- Closes one end of a small vacuum reserve tank and takes a hose fitting.
- Datum: the end face of the tank's shell, an aluminium tube 64 mm outside, 58 mm inside and 74 mm long.
- The fitting sits on the shell's axis. It has a G1/8 stud 7 mm long, with a sealing ring under a 13 mm hexagon.
- Vacuum of up to 80 kPa inside, which presses the cap inward with about 210 N.
- The joint to the shell must stay airtight for the life of the lifter, in rain and under vibration.
- Needed: 1200 a year, two for each of a lifter's two tanks.

Airtight for life suggests a weld rather than a seal, so the cap is 6061-T6 like other welded aluminium work, and it is welded round the rim.

A spigot 4 mm long and 57.6 mm in diameter enters the shell with 0.2 mm all round, and centres the cap while it is welded. The rim has the shell's own 64 mm diameter. It is 8 mm thick, so the 7 mm stud finds its whole thread there; the tapping runs on through the spigot, 12 mm in all. The vacuum's 210 N is nothing for a disc this thick.

The outer edge is rounded to 3 mm, which leaves a flat 58 mm across for the fitting's sealing ring. All of it is round, so it is turned from bar, port included.

The part in build123d (millimetres):

```python
"""Tank cap."""

from typing import NamedTuple
from build123d import *

G18, G18_PITCH, G18_DRILL = 9.73, 0.907, 8.8  # ISO 228 G1/8 ports
PITCH = {3: 0.5, 4: 0.7, 5: 0.8, 6: 1.0, 8: 1.25, 10: 1.5, 12: 1.75, 16: 2.0}
TANK_D = 64
TANK_WALL = 3
TANK_CAP_T = 8
TANK_CAP_R = 3
TANK_SPIGOT_L = 4
NZ = (0, 0, -1)
ON_BASE = (Align.CENTER, Align.CENTER, Align.MIN)
CUT = Mode.SUBTRACT


class Bore(NamedTuple):
    """A drilled hole: its mouth, the way in, finished diameter and depth; a pitch if tapped, and the thread's depth if blind."""
    at: tuple
    along: tuple
    d: float
    depth: float
    pitch: float = 0
    thread: float = 0
    reamed: bool = False
    sink: float = 0

    @property
    def drill(self):
        return G18_DRILL if self.d == G18 else round(self.d - self.pitch + 0.001, 1) if self.pitch else self.d


def tapped(at, along, d, depth, thread=0):
    return Bore(at, along, d, depth, G18_PITCH if d == G18 else PITCH[d], thread)


def rod(at, along, d, length, mode=Mode.ADD):
    with Locations(Plane(at, z_dir=along)):
        Cylinder(d / 2, length, align=ON_BASE, mode=mode)


def taper(at, along, d0, d1, length, mode=Mode.ADD):
    with Locations(Plane(at, z_dir=along)):
        Cone(d0 / 2, d1 / 2, length, align=ON_BASE, mode=mode)


def turned(profile, mode=Mode.ADD):
    """Revolves corners (r, z) about Z."""
    with BuildSketch(Plane.XZ) as half:
        Polygon(*profile, align=None)
    revolve(half.sketch, Axis.Z, mode=mode)


def drill(holes):
    for hole in holes:
        start = Vector(hole.at) - Vector(hole.along) * 0.01
        rod(start, hole.along, hole.d, (hole.thread or hole.depth) + 0.02, CUT)
        if hole.thread:
            rod(hole.at, hole.along, hole.drill, hole.depth, CUT)
            taper(Vector(hole.at) + Vector(hole.along) * hole.depth, hole.along, hole.drill, 0, 0.3 * hole.drill, CUT)
        if hole.sink:
            taper(hole.at, hole.along, hole.sink, 0, hole.sink / 2, CUT)


TANK_SPIGOT_D = TANK_D - 2 * TANK_WALL - 0.4
TANK_CAP_HOLES = [tapped((0, 0, TANK_CAP_T), NZ, G18, TANK_CAP_T + TANK_SPIGOT_L)]

spigot = TANK_SPIGOT_D / 2
with BuildPart() as part:
    turned([(0, -TANK_SPIGOT_L), (spigot - 0.8, -TANK_SPIGOT_L), (spigot, 0.8 - TANK_SPIGOT_L), (spigot, 0), (TANK_D / 2, 0), (TANK_D / 2, TANK_CAP_T), (0, TANK_CAP_T)])
    fillet(part.edges().sort_by(Axis.Z)[-1], TANK_CAP_R)
    drill(TANK_CAP_HOLES)

result = part.part
```
